Design the fixed axle for a belt idler; a glue dispenser has six, so 1,800 are needed a year. From the front face of an 8 mm wall, the idler wheel occupies 5 to 23 mm. It turns on two 686 bearings (6 x 13 x 5 mm, inner ring 8.2 mm outside) flush with its ends, with an 8 mm spacer sleeve between the inner rings. The axle must slide 6 mm along a slot 6.6 mm wide in the wall to tension the belt, then be locked from the front by an M4 screw that runs through to a threaded block behind the wall. A stalled motor loads the wheel with 410 N, centred 14 mm from the wall.

The locking screw passes through the axle, so it has to be hollow, and that decides the material. The bearing seat is 5.99 mm outside and 4.2 mm inside. At its root the load acts 9 mm away: 410 x 9 / 16 mm³ = 230 MPa. The M4 screw, tightened to about 4 kN, also presses on this ring of 14.3 mm²: another 280 MPa, so the compressed side sees 510 MPa. Plain 304 stainless yields at less than half of that; 42CrMo4, tempered to a yield point of 900 MPa, holds with a factor of 1.7. The pin is turned in bar and blackened.

A 14 mm foot spreads the clamping force on both sides of the slot. A 6.4 mm spigot guides the pin in the slot and is 6 mm long, 2 mm short of the wall's back, so the screw clamps the wall and not the spigot.

A 7.6 mm collar touches only the bearing's inner ring. The tip stands 0.1 mm beyond the outer bearing, so the screw head bears on the pin and leaves the bearings free of clamping load.

The part in FreeCAD (millimetres):

```python
"""Idler pin."""

import FreeCAD as App
import Part
from FreeCAD import Vector

BELT_Z = 14
WHEEL_WIDE = 18
WHEEL_LOW, WHEEL_TOP = BELT_Z - WHEEL_WIDE / 2, BELT_Z + WHEEL_WIDE / 2
IDLER_BEARING = (6, 13, 5)  # 686-2Z
JOURNAL = IDLER_BEARING[0] - 0.01  # the inner rings stand still, so they are a push fit
PIN_FOOT, PIN_SPIGOT, PIN_COLLAR, PIN_BORE, PIN_TIP = 14, (6.4, 6), 7.6, 4.2, WHEEL_TOP + 0.1


def turned(*points):
    """A body of revolution about z, from the (diameter, z) corners of its section."""
    corners = [Vector(d / 2, 0, z) for d, z in points]
    section = Part.Face(Part.makePolygon(corners + corners[:1]))
    return section.revolve(Vector(0, 0, 0), Vector(0, 0, 1), 360)


def make_idler_pin():
    """Hollow. Its spigot slides in the wall's slot; a screw through it, turned from the front, clamps it to the tension block."""
    (spigot, deep), nose = PIN_SPIGOT, WHEEL_LOW - 1
    return turned((PIN_BORE, -deep), (spigot - 0.8, -deep), (spigot, 0.4 - deep), (spigot, 0), (PIN_FOOT, 0), (PIN_FOOT, nose), (PIN_COLLAR, nose),
                  (PIN_COLLAR, WHEEL_LOW), (JOURNAL, WHEEL_LOW), (JOURNAL, PIN_TIP - 0.3), (JOURNAL - 0.3, PIN_TIP), (PIN_BORE, PIN_TIP))


result = make_idler_pin()
Part.show(result)
```
